Please design the floor of the robot's chest. The chest is a box of thin sheet that carries the head, a keyboard and one arm, and it stands on the waist by this floor alone.

The walls leave a rectangle 202 mm wide and 274 mm deep. Below lies a flat spacer. Four M6 screws from above, on a rectangle 160 mm wide and 114 deep about the centre, hold the chest down. When a visitor pulls the arm sideways with 100 N, the floor has to pass on 25 Nm, or about 80 N at each of two screws.

A circuit board, 110 mm wide and 140 deep, is already in place when the chest is lowered. Its middle is 30 mm ahead of the centre, and it ends up above the floor. Cables of 8, 6 and 4 mm come up 80 mm behind the centre and mustn't chafe. One a year.

The chest has to come down over a board that already stands there, so the floor's main feature is a window of 118 x 148 mm. That gives the board 4 mm of room on every side. What remains is a frame, still nearly 18 mm wide between the window and the nearest screw holes.

At the screws the load path is short: 21 mm from a screw to the welded side wall. 80 N × 21 mm is 1.7 Nm. If 60 mm of the 2 mm sheet works at each screw, that is about 40 MPa, well within DC01.

The cables pass through a 36 mm hole with a split rubber grommet, which keeps them off the edge. The screw holes are 6.6 mm. The piece is laser-cut flat, with its outline 0.07 mm inside the walls for the weld.

The part in CadQuery (millimetres):

```python
"""Chest floor."""

import cadquery as cq

SEAM = 0.07  # how far an edge stands back from a weld seam
LIGHT = 2
CLEAR = {3: 3.4, 4: 4.5, 5: 5.5, 6: 6.6}  # ISO 273 medium
WAIST_BOLTS = (160, 114)
WAIST_WAY_Y = 80
WAIST_GROMMET = 36
CHEST_WAIST_X = 101
CHEST_BACK = 137
CONTROL_BOARD = (140, 110)
CONTROL_Y = -30
BOARD_WAY = (CONTROL_BOARD[1] + 8, CONTROL_BOARD[0] + 8)  # in the chest's floor

t = LIGHT
bolt = CLEAR[6]
window = (
    cq.Workplane("XY", origin=(0, CONTROL_Y, 0))
    .rect(*BOARD_WAY)
    .extrude(t)
    .edges("|Z")
    .fillet(8)
)
way = WAIST_GROMMET

sheet = (
    cq.Workplane("XY")
    .rect(2 * (CHEST_WAIST_X - SEAM), 2 * (CHEST_BACK - SEAM))
    .extrude(t)
    .edges("|Z")
    .fillet(1)
)
sheet = (
    sheet.cut(cq.Workplane("XY").rarray(*WAIST_BOLTS, 2, 2).circle(bolt / 2).extrude(t))
    .cut(cq.Workplane("XY").center(0, WAIST_WAY_Y).circle(way / 2).extrude(t))
    .cut(window)
)

result = sheet
```
